Twelve hand-turned clamps hold down the hatch of a small boat; 72 are needed a year. Datum: the pivot axis at the deck's surface.

- Pivot: an M4 button-head screw standing up from the deck.
- The hatch's edge runs 5.4 mm from the axis. Its upper face lies 15 mm up when seated, give or take 0.35 mm.
- Foam under the hatch holds it up to 1.5 mm higher until it is pressed down. Turning the clamp must do the pressing, with about 30 N.
- A soft O-ring, 4 mm bore and 2.5 mm cord, lies on the deck round the screw, to give friction.
- Turned away, the clamp must let the hatch lift straight up.
- Wet fingers, no tools.

The clamp has to draw the hatch down as it turns, so its half-moon jaw is a double ramp. The underside is flat at 15 mm for 30° to each side, then rises at 10° toward the tips. There it stands about 2.4 mm higher, enough to ride onto a hatch that the foam lifts by 1.5 mm, from either direction.

The jaw reaches 18 mm from the axis and so covers 12.6 mm of hatch. Its back is cut straight, 2 mm from the axis. Turned away, only the 10 mm post faces the hatch, with 0.4 mm to spare.

The post starts 2 mm above the deck and squeezes the O-ring by 0.5 mm. That holds the setting and takes up the 0.35 mm of scatter.

It is printed solid in PETG, head down, so the 7 mm jaw bends along its layers. Fine layers keep the ramps smooth.

CAD program (FreeCAD, mm):

```python
"""Clamp."""

import math

import FreeCAD as App
import Part
from FreeCAD import Vector

LEAD_IN = 0.3
HATCH_T = 5
RIM_H = 10
CLAMP_L, CLAMP_BULGE, CLAMP_T, CLAMP_POST_D = 35, 18, 7, 10
CLAMP_FLOAT = 2
CLAMP_FLAT, CLAMP_RAMP = 30, 10  # the jaw is flat so far to each side, then rises at this slope: 20 N at its tip draws the hatch down
Z = Vector(0, 0, 1)
BOTH = (-1, 1)


def moon(x, half, bulge, r, z):
    """A straight back at x and a bulging front, with both tips rounded to r."""
    sagitta = bulge - x
    radius = (half**2 + sagitta**2) / (2 * sagitta)
    cx = bulge - radius
    tip_x = x + r
    tip_y = math.sqrt((radius - r) ** 2 - (tip_x - cx) ** 2)
    a = math.atan2(tip_y, tip_x - cx)
    mid = (a + math.pi) / 2
    front_x, front_y = cx + radius * math.cos(a), radius * math.sin(a)
    mid_x, mid_y = tip_x + r * math.cos(mid), tip_y + r * math.sin(mid)

    back_low, back_high = Vector(x, -tip_y, z), Vector(x, tip_y, z)
    front_low, front_high = Vector(front_x, -front_y, z), Vector(front_x, front_y, z)
    return Part.Face(Part.Wire([
        Part.Arc(back_low, Vector(mid_x, -mid_y, z), front_low).toShape(),
        Part.Arc(front_low, Vector(bulge, 0, z), front_high).toShape(),
        Part.Arc(front_high, Vector(mid_x, mid_y, z), back_high).toShape(),
        Part.LineSegment(back_high, back_low).toShape(),
    ]))


under = RIM_H + HATCH_T
top = under + CLAMP_T

clamp = moon(2, CLAMP_L / 2 + 0.5, CLAMP_BULGE, 2.2, under).extrude(Z * CLAMP_T)
clamp = clamp.makeChamfer(0.5, [e for e in clamp.Edges if e.CenterOfMass.z > top - 0.001])

for s in BOTH:  # a ramp from each tip rides up on the hatch and presses it down
    ramp = Part.makeBox(CLAMP_L, 2 * CLAMP_L, CLAMP_T, Vector(0, -CLAMP_L, -CLAMP_T))
    turn = App.Rotation(Z, s * (CLAMP_FLAT + 90)) * App.Rotation(Vector(0, 1, 0), -CLAMP_RAMP)
    clamp = clamp.cut(ramp.transformed(App.Placement(Vector(0, 0, under), turn).toMatrix()))

post = Part.makeCylinder(CLAMP_POST_D / 2, top - CLAMP_FLOAT, Vector(0, 0, CLAMP_FLOAT))
clamp = clamp.fuse(post).removeSplitter()

# A bore with a lead-in at its mouth.
bore_d = 4.3
clamp = clamp.cut(Part.makeCylinder(bore_d / 2, top))
clamp = clamp.cut(Part.makeCone(bore_d / 2, bore_d / 2 + LEAD_IN, LEAD_IN, Vector(0, 0, top - LEAD_IN)))

result = clamp
Part.show(result)
```
